This part hides the joint between our gantry's bridge and its left end carriage, and keeps hands and dust off it. Measure y rearward from the gantry's front panel and z up from the bridge's underside.

It lies against the bridge's upright end plate, which has M5 threads at (y, z) = (70, 100), (380, 100) and (620, 40). A panel begins above at z = 155. Another cover ends at y = 39.75. The carriage's outer face is 28 mm behind the part, from z = -250 to -20 and back to y = 880. An arm that pulls the cable chain sticks out at y = 747 to 818, z = -126 to -114. 

There is no load beyond handling. It comes off for service, so its edges must be safe to hold. Ten a year.

All the fixing points lie in one plane, so a flat sheet will do and nothing needs folding. DC01 of 1.5 mm is stiff enough between three screws and light to lift off.

The front edge leaves a 0.5 mm joint to the next cover. The top edge runs 1 mm below the panel and slopes down behind y = 760. The lower edge hangs to z = -200 at the front, where it covers the carriage's upper part. It steps up to -150, and behind y = 700 to -50, which passes 64 mm above the chain's arm.

The outline and the three 5.5 mm holes are laser-cut in one go. The edges are broken by 0.3 mm for bare hands, and the sheet is powder-coated.

The part in CadQuery (millimetres):

```python
"""Left side cover."""

import cadquery as cq

T15 = 1.52
CLEAR = {3: 3.4, 4: 4.5, 5: 5.5, 6: 6.6, 8: 9, 10: 11, 12: 13.5, 16: 18}  # ISO 273 clearance holes
SHEET_FIT = 0.25  # half the joint between this cover and the next
COVER_D = 760
CAP_EDGE = ((380, -200, 20), (420, -150), (680, -150, 20), (700, -50), (830, -50, 20), (830, 130, 20), (COVER_D, 154))  # a third number rounds that corner
CAP_SCREWS = ((70, 100), (380, 100), (620, 40))  # y, z
CAP_SPLIT = 40  # y of the middle of that joint

front = CAP_SPLIT + SHEET_FIT
points = [(front, CAP_EDGE[0][1]), *[p[:2] for p in CAP_EDGE], (front, CAP_EDGE[-1][1])]

cover = cq.Workplane("YZ").polyline(points).close().extrude(T15)
for y, z, r in (p for p in CAP_EDGE if len(p) == 3):
    cover = cover.edges(cq.selectors.NearestToPointSelector((T15 / 2, y, z))).fillet(r)

screws = cq.Workplane("YZ").pushPoints(CAP_SCREWS).circle(CLEAR[5] / 2).extrude(T15)

result = cover.cut(screws)
```
